- Joins the four arms of a 0.76 kg quadcopter and carries its boards, battery tray and covers.
- Datum: centre of the underside; x sideways, y aft, in mm.
- Arms 3 thick and 11 wide lie underneath on the 45° diagonals and end 11 from the centre. Each has M2.5 screws at radius 19 and 40, and 2 mm dowels, held tight in this part, at 14.5 and 45.
- M2.5 posts at (±17.5, ±33).
- 2.2 mm screws pass upward at (±36, ±14) for the canopy, and at (±33.5, ±22.5) and (0, 21) for the tray.
- M2 board mounts at (±11, −31.5) and (±11, 34).
- Room: x ±38.7, y −42 to 43.8.
- Hard landing: 43 N up at each foot, 89 from both centre lines.
- Outdoors, dry; 3,000 a year.

The plate has to be stiff, light and accurate at the dowels. Between the arms' inner ends it bends alone. Its weakest section there runs fore and aft through the middle: 82 mm less three windows and a screw hole, so 39.6 mm. Two feet load it with 2 × 43 × 89 = 7,650 N·mm, and at 2 mm thickness that makes 7,650 / (39.6 × 2² / 6) = 290 MPa. 7075-T6 yields near 500 MPa, so 2 mm is enough.

The outline, 77 x 82 mm, is laser-cut, with slanted corners. It clears the canopy's walls by only 0.2 mm at each side, so its width is held to ±0.1 mm. Three windows save about 3.4 g. The dowel holes are drilled and reamed to 1.98 mm in a jig, since a laser-cut edge is too rough for a press fit. Screw holes are plain clearance: 2.7, 2.4 and 2.2 mm. The tightest edge is 1.3 mm of metal beside the canopy's screws.

The model, in FreeCAD:

```python
"""Centre plate."""

import math
import FreeCAD as App
import Part
from FreeCAD import Vector

DIAGONALS = (225, 315, 45, 135)  # front left, front right, rear right, rear left
ARM_SCREWS, ARM_DOWELS = (19, 40), (14.5, 45)
DOWEL_TIGHT = 1.98
PLATE_T = 2
PLATE = [(22, -41, 4), (38.5, -33, 4), (38.5, 33, 4), (27, 41, 4)]
PLATE_WINDOWS = [(0, 0, 18, 18), (0, -22.5, 16, 12), (0, 31, 12, 10)]  # x, y, width, length
M2_CLEAR = 2.2
M25_CLEAR = 2.7
TAPPER_CLEAR = 2.4
CANOPY_SCREWS = [(x, y) for x in (-36, 36) for y in (-14, 14)]
STANDOFFS = [(x, y) for x in (-17.5, 17.5) for y in (-33, 33)]
LATCH_POST = (0, 21)
TRAY_EARS = [(x, y) for x in (-33.5, 33.5) for y in (-22.5, 22.5)]
TRAY_SCREWS = [*TRAY_EARS, LATCH_POST]
DAMPERS = [(x, y) for x in (-11, 11) for y in (-31.5, 34)]


def polar(r, angle):
    return r * math.cos(math.radians(angle)), r * math.sin(math.radians(angle))


def rounded(corners):
    """A face through corners (x, y, radius)."""
    arcs = []
    for a, b, c in zip(corners[-1:] + corners, corners, corners[1:] + corners[:1]):
        at = Vector(b[0], b[1], 0)
        u = (Vector(a[0], a[1], 0) - at).normalize()
        v = (Vector(c[0], c[1], 0) - at).normalize()
        r, half_angle = b[2], u.getAngle(v) / 2
        setback = r / math.tan(half_angle)
        middle = (u + v).normalize() * (r / math.sin(half_angle) - r)
        arcs.append((at + u * setback, at + middle, at + v * setback))
    edges = []
    for arc, following in zip(arcs, arcs[1:] + arcs[:1]):
        edges.append(Part.Arc(*arc).toShape())
        edges.append(Part.LineSegment(arc[2], following[0]).toShape())
    return Part.Face(Part.Wire(edges))


def outline(half):
    """A symmetric outline from its right half."""
    return rounded(half + [(-x, y, r) for x, y, r in half[::-1]])


def window(x, y, width, length):
    w, h = width / 2, length / 2
    face = rounded([(x - w, y - h, 3), (x + w, y - h, 3), (x + w, y + h, 3), (x - w, y + h, 3)])
    return face.translated(Vector(0, 0, -1)).extrude(Vector(0, 0, PLATE_T + 2))


def holes(points, diameter):
    return [Part.makeCylinder(diameter / 2, PLATE_T + 2, Vector(x, y, -1)) for x, y in points]


ARM_HOLES = [polar(r, a) for a in DIAGONALS for r in ARM_SCREWS]
DOWEL_HOLES = [polar(r, a) for a in DIAGONALS for r in ARM_DOWELS]

plate = outline(PLATE).extrude(Vector(0, 0, PLATE_T))
cuts = [window(*w) for w in PLATE_WINDOWS]
cuts += holes(ARM_HOLES + STANDOFFS, M25_CLEAR)
cuts += holes(CANOPY_SCREWS + TRAY_SCREWS, TAPPER_CLEAR)
cuts += holes(DAMPERS, M2_CLEAR)
cuts += holes(DOWEL_HOLES, DOWEL_TIGHT)

result = plate.cut(cuts)
Part.show(result)
```
